- Turned by a hand crank, it drives the gear of a window operator and must hold the sash against wind.
- Datum: the mesh point on its axis, outwards positive.
- Gear: 25 teeth, module 1.25, right-hand helix 29.3°; axes 24.66 mm apart, this one tilted 35° to the gear's plane.
- Inner bearing: 5 mm bore, −13.3 to −8.55.
- Thrust washer: 6 mm bore, its face at −6.6.
- Chamber: 15 mm bore; everything enters from outside.
- Outer bearing: brass, 8 mm bore, 11.5 to 21.3; its inner face takes thrust.
- Crank: 8 mm mouth from 22 to 32, then an 18-tooth, module 0.4 socket to 38. An M5 set screw points at the axis at 29.
- Loads: 3.4 N m from the crank, 1,530 N along the axis both ways.
- Greased; 50,000 a year.

Holding the sash decides the thread: one start on a 12.5 mm pitch diameter gives a lead angle of 5.7°. On 10 mm it would be 7.2°. The thread is left-handed, 14.6 mm outside, and passes the 15 mm chamber.

Thrust has a face for each direction: a shoulder at −6.6 on the washer, and a 12 mm collar against the brass. Journals of 4.95 and 7.95 mm run with 0.05 mm of play.

The spindle ends in the 18-tooth spline. A groove with a 6.1 mm floor before it takes the set screw's point and lets the spline hob run out. The groove is the thinnest place under torque: 3.4 N m / 44.6 mm³ = 76 MPa.

The blank is cold headed from 16MnCr5, turned, threaded and splined. It is case-hardened for wear, except at the spline end. Journals and thrust faces are ground afterwards, with an undercut beyond the collar for the wheel.

The part in FreeCAD (millimetres):

```python
"""Worm."""

import FreeCAD as App
import Part
from FreeCAD import Vector
from math import acos, asin, cos, degrees, pi, radians, sin, tan

MODULE = 1.25
PRESSURE = 20
BACKLASH = 0.05
WORM_PITCH_D, WORM_D, WORM_ROOT_D, WORM_CHAMFER = 12.5, 14.6, 9.4, 1.2  # one start, left hand
LEAD_ANGLE = degrees(asin(MODULE / WORM_PITCH_D))  # flat enough to hold the sash against wind
LEAD = round(pi * MODULE / cos(radians(LEAD_ANGLE)), 2)
JOURNAL_END, THRUST_FACE, THREAD_START, THREAD_END, COLLAR_START, COLLAR_END = -12.8, -6.6, -6.2, 6, 10, 11.5
JOURNAL_BORE, SPINDLE_BORE, BEARING_PLAY, COLLAR_D, RELIEF_D, RELIEF_R, LEAD_IN = 5, 8, 0.05, 12, 9, 0.5, 0.4
JOURNAL_D, SPINDLE_D = JOURNAL_BORE - BEARING_PLAY, SPINDLE_BORE - BEARING_PLAY  # a 5/16 inch spindle
SPLINE_MODULE = 0.4
SPLINE_TEETH = 18
SPLINE_SHIFT = -0.1
SPLINE_D = SPLINE_MODULE * (SPLINE_TEETH + 2 + 2 * SPLINE_SHIFT)
GROOVE_D, GROOVE_W = 6.1, 3.9  # floor of the groove that takes the set screw's point and lets the hob run out
UNDERCUT_D, UNDERCUT_L = 7.5, 2  # the grinding wheel runs out here
BOSS_END = 21.5
HUB_GAP = 0.5
SCREW_Z = 7
SOCKET_L = 16
HUB_START = BOSS_END + HUB_GAP
SPINDLE_END = HUB_START + SOCKET_L
GROOVE_Z, GROOVE_DEPTH = HUB_START + SCREW_Z, (SPINDLE_D - GROOVE_D) / 2
SPLINE_START = GROOVE_Z + GROOVE_W / 2
AXIS = Vector(0, 0, 1)


def polar(r, angle):
    return Vector(r * cos(radians(angle)), r * sin(radians(angle)), 0)


def interpolated(points):
    curve = Part.BSplineCurve()
    curve.interpolate(points)
    return curve.toShape()


def toothed(module, teeth, shift, addendum=1, dedendum=1.25):
    """The outline of a wheel with involute teeth, one of them on +x."""
    pitch_r, step = module * teeth / 2, 360 / teeth
    tip, root = pitch_r + (shift + addendum) * module, pitch_r + (shift - dedendum) * module
    alpha = radians(PRESSURE)
    at_pitch = (pi / 2 + 2 * shift * tan(alpha)) / teeth

    def half_tooth(r):
        here = acos(min(pitch_r * cos(alpha) / r, 1))
        return degrees(at_pitch + tan(alpha) - alpha - tan(here) + here)

    radii = [root + (tip - root) * i / 4 for i in range(5)]
    edges = []
    for i in range(teeth):
        rise, fall = [[polar(r, i * step + side * half_tooth(r)) for r in radii] for side in (-1, 1)]
        next_tooth = polar(root, (i + 1) * step - half_tooth(root))
        edges += [
            interpolated(rise),
            Part.Arc(rise[-1], polar(tip, i * step), fall[-1]).toShape(),
            interpolated(fall[::-1]),
            Part.Arc(fall[0], polar(root, (i + 0.5) * step), next_tooth).toShape(),
        ]
    return Part.Wire(edges)


def groove_width(d):
    return LEAD / 2 + BACKLASH + (d - WORM_PITCH_D) * tan(radians(PRESSURE))


def profile(points):
    """Straight lines through points given as radius and height."""
    return Part.makePolygon([Vector(r, 0, z) for r, z in points])


def relief(start, end):
    """The hollow round between a shaft and its shoulder, from start to end."""
    (shaft_r, shaft_z), (shoulder_r, shoulder_z) = sorted((start, end))
    middle = (
        shoulder_r + (shaft_r - shoulder_r) * cos(radians(45)),
        shaft_z + (shoulder_z - shaft_z) * sin(radians(45)),
    )
    return Part.Arc(*[Vector(r, 0, z) for r, z in (start, middle, end)]).toShape()


def revolved(wire):
    return Part.Face(wire).revolve(Vector(0, 0, 0), AXIS, 360)


groove_start = GROOVE_Z - GROOVE_W / 2
journal = [
    (0, SPLINE_START),
    (0, JOURNAL_END),
    (JOURNAL_D / 2 - LEAD_IN, JOURNAL_END),
    (JOURNAL_D / 2, JOURNAL_END + LEAD_IN),
    (JOURNAL_D / 2, THRUST_FACE - RELIEF_R),
]
core = [
    (JOURNAL_D / 2 + RELIEF_R, THRUST_FACE),
    (RELIEF_D / 2, THRUST_FACE),
    (RELIEF_D / 2, COLLAR_START - RELIEF_R),
]
collar = [
    (RELIEF_D / 2 + RELIEF_R, COLLAR_START),
    (COLLAR_D / 2, COLLAR_START),
    (COLLAR_D / 2, COLLAR_END),
    (UNDERCUT_D / 2 + RELIEF_R, COLLAR_END),
]
spindle = [
    (UNDERCUT_D / 2, COLLAR_END + RELIEF_R),
    (UNDERCUT_D / 2, COLLAR_END + UNDERCUT_L / 2),
    (SPINDLE_D / 2, COLLAR_END + UNDERCUT_L),
    (SPINDLE_D / 2, groove_start - GROOVE_DEPTH),
    (GROOVE_D / 2, groove_start),
    (GROOVE_D / 2, SPLINE_START),
    (0, SPLINE_START),
]
shaft = revolved(Part.Wire(
    profile(journal).Edges
    + [relief(journal[-1], core[0])]
    + profile(core).Edges
    + [relief(core[-1], collar[0])]
    + profile(collar).Edges
    + [relief(collar[-1], spindle[0])]
    + profile(spindle).Edges
))
spline_blank = revolved(profile([
    (0, SPLINE_START), (GROOVE_D / 2, SPLINE_START), (GROOVE_D / 2 + 2, SPLINE_START + 2),
    (SPLINE_D / 2 + 1, SPINDLE_END - 1 - LEAD_IN), (SPLINE_D / 2 - LEAD_IN, SPINDLE_END), (0, SPINDLE_END),
    (0, SPLINE_START),
]))
# the seam goes between two teeth, so that it splits no chamfer
spline_blank = spline_blank.rotated(Vector(0, 0, 0), AXIS, 180 / SPLINE_TEETH)
spline = (
    Part.Face(toothed(SPLINE_MODULE, SPLINE_TEETH, SPLINE_SHIFT))
    .extrude(AXIS * SOCKET_L)
    .translated(AXIS * SPLINE_START)
    .common(spline_blank)
)

turns = 5  # the groove runs out past both ends of the thread
flank = [(d / 2, groove_width(d) / 2) for d in (WORM_D + 0.4, WORM_ROOT_D)]
helix = Part.Wire(Part.makeLongHelix(LEAD, turns * LEAD, WORM_PITCH_D / 2, 0, True))
groove = helix.makePipeShell([profile(flank + [(r, -z) for r, z in reversed(flank)] + flank[:1])], True, True)

worm = Part.makeCylinder(WORM_D / 2, THREAD_END - THREAD_START, Vector(0, 0, THREAD_START))
worm = worm.makeChamfer(WORM_CHAMFER, [e for e in worm.Edges if isinstance(e.Curve, Part.Circle)])
# the seam goes opposite the joints between the turns of the groove
worm = worm.rotated(Vector(0, 0, 0), AXIS, 180)
worm = worm.cut(groove.translated(AXIS * (-turns / 2 * LEAD)))

result = worm.fuse(shaft).fuse(spline)
Part.show(result)
```
